- Closes the top of a hollow cast bracket on a robot and holds the swivel of the cable conduit. Datum: the swivel's axis.
- Bracket: flat milled seat with a 66 mm round opening; room for the piece within ±38 mm along the robot and ±42 mm across.
- Swivel: M40 x 1.5 stub, 11 mm long below its hexagon. A nylon washer, 68 mm across and 2 mm thick, lies under the hexagon. A locknut, 46 mm across flats and 5 mm high, goes on from inside the bracket.
- The conduit tugs sideways as the arm swings through 264°.
- It must carry earth current to the bracket and come off from above when the wiring is changed.
- 1,500 a year.

This is a flat lid with one large hole, so I cut it by laser from sheet steel, with no die to pay for.

The stub decides the thickness. Of its 11 mm the washer takes 2 and the locknut 5, which leaves at most 4 mm for the plate. A 3 mm sheet lets the nut engage fully with 1 mm of thread to spare.

The nylon washer needs a 68 mm seat, and the plate measures 72 x 76 mm. That also covers the 66 mm opening and stays inside the room on the bracket. Four M4 screws sit at (±30, ±32), almost 44 mm from the axis, so their heads clear the washer's rim and can be undone with the swivel in place. They also stand well outside the opening, in solid metal.

The corners are rounded by 5 mm and the plate is painted. Toothed washers under the screws bite through the paint to make the earth connection.

The part in CadQuery (millimetres):

```python
"""Conduit plate."""

import cadquery as cq

METRIC = {3: (0.5, 2.5, 3.4, 5.5, 2.5), 4: (0.7, 3.3, 4.5, 7, 3), 5: (0.8, 4.2, 5.5, 8.5, 4), 6: (1, 5, 6.6, 10, 5), 8: (1.25, 6.8, 9, 13, 6),
          10: (1.5, 8.5, 11, 16, 8), 12: (1.75, 10.2, 13.5, 18, 10)}
SHEET = 3  # thickness of the plate
CONDUIT_PLATE, CONDUIT_PLATE_SCREWS = (72, 76), [(x, y) for x in (-30, 30) for y in (-32, 32)]
FITTING_THREAD = 40

plate = (
    cq.Workplane("XY")
    .rect(*CONDUIT_PLATE)
    .extrude(SHEET)
    .edges("|Z")
    .fillet(5)
    .faces(">Z")
    .workplane(origin=(0, 0, SHEET))
    .hole(FITTING_THREAD + 0.5)
    .pushPoints(CONDUIT_PLATE_SCREWS)
    .hole(METRIC[4][2])
)

result = plate
```
